A camera gimbal hangs through an opening in a drone's tray on six rubber dampers. This is the upper part that the dampers hang from.

Datum: the gimbal's vertical axis, at the tray's top; x is sideways and y rearward.
- Tray opening: 100 mm wide, centred on the axis.
- Dampers: at (±10, −33), (±41, −14) and (±27, 47) mm. Their grooves fit an 8 mm hole in 2 mm material.
- Leads drop down the axis, over a rubber cap 29 mm across.
- Two hold-down clamps, 34 mm long and centred on y = 0, press on the part's sides. Their M4 screws stand at x = ±66 mm.

It must slide fore and aft with the gimbal, for balance. Gimbal and camera weigh about 3 kg, and landings reach 2 g. Every gram counts. 200 are needed yearly.

The dampers' grooves settle the thickness at 2 mm, so a flat laser-cut plate does the job. I use 6061-T6, tumbled so that the edges don't nick the rubber, then anodised.

The plate bridges the 100 mm opening. Four lobes reach 68 mm to each side and lie 18 mm deep on the tray. Between them the sides draw in to 62 mm, because the clamps' screws at 66 mm must pass outside the edge. The outline so becomes a butterfly.

A 31 mm hole on the axis clears the cap and its leads. Further windows between the dampers save mass. They can be generous: at 2 g the 59 N on six dampers bends the middle with about 0.71 N·m, where some 47 mm of width remains. That gives 710 / (47 × 2² / 6) = 23 MPa, far below the alloy's yield.

CAD program (FreeCAD, mm):

```python
"""Damper top plate. An open butterfly plate, whose lobes lie on the tray beside its window."""

import math

import FreeCAD as App
import Part
from FreeCAD import Vector

PLATE_T = 2
DAMPERS = [(s * x, y) for x, y in ((10, -33), (41, -14), (27, 47)) for s in (1, -1)]  # their middle lies on the pan axis
DAMPER_HOLE = 8
MOUNT_EDGE = [(14, -50, 20), (28, -52, 14), (46, -72, 16), (68, -50, 16), (68, -26, 10), (62, -18, 10), (62, 36, 12), (68, 48, 12), (68, 65, 7), (24, 65, 6), (17, 54, 5)]  # the top plate's right half, from the front
MOUNT_WINDOW, MOUNT_OVAL, MOUNT_EYE = ((0, 35), (36, 25), 9), ((39, 14), (20, 32), 9.5), ((26, 35), (8, 9), 3.9)  # its openings: middle, size and corner radius
CAP_D = 29


def sketch(points):
    """A polygon's face; a point's third number rounds that corner."""
    corners = [Vector(x, y, 0) for x, y, radius in points]
    arcs = []
    for i, corner in enumerate(corners):
        radius = points[i][2]
        before = (corners[i - 1] - corner).normalize()
        after = (corners[(i + 1) % len(corners)] - corner).normalize()
        half = before.getAngle(after) / 2
        length = radius / math.tan(half)
        middle = (before + after).normalize() * (radius / math.sin(half) - radius)
        arcs.append((corner + before * length, corner + middle, corner + after * length))
    edges = []
    for i, arc in enumerate(arcs):
        edges.append(Part.LineSegment(arcs[i - 1][2], arc[0]).toShape())
        edges.append(Part.Arc(*arc).toShape())
    return Part.Face(Part.Wire(edges))


def left_and_right(points):
    """Half an outline at +x, closed by its mirror image."""
    return [*points, *((-p[0], *p[1:]) for p in reversed(points) if p[0])]


plate = sketch(left_and_right(MOUNT_EDGE)).extrude(Vector(0, 0, PLATE_T))

openings = []
for (x, y), (width, height), radius in (MOUNT_WINDOW, MOUNT_OVAL, MOUNT_EYE):
    for cx in {x, -x}:
        corners = [(cx + i * width / 2, y + j * height / 2, radius) for i, j in ((-1, -1), (1, -1), (1, 1), (-1, 1))]
        openings.append(sketch(corners).extrude(Vector(0, 0, PLATE_T)))
openings.append(Part.makeCylinder(CAP_D / 2 + 1, PLATE_T))  # for the leads
for x, y in DAMPERS:
    openings.append(Part.makeCylinder(DAMPER_HOLE / 2, PLATE_T, Vector(x, y, 0)))

result = plate.cut(openings)
Part.show(result)
```
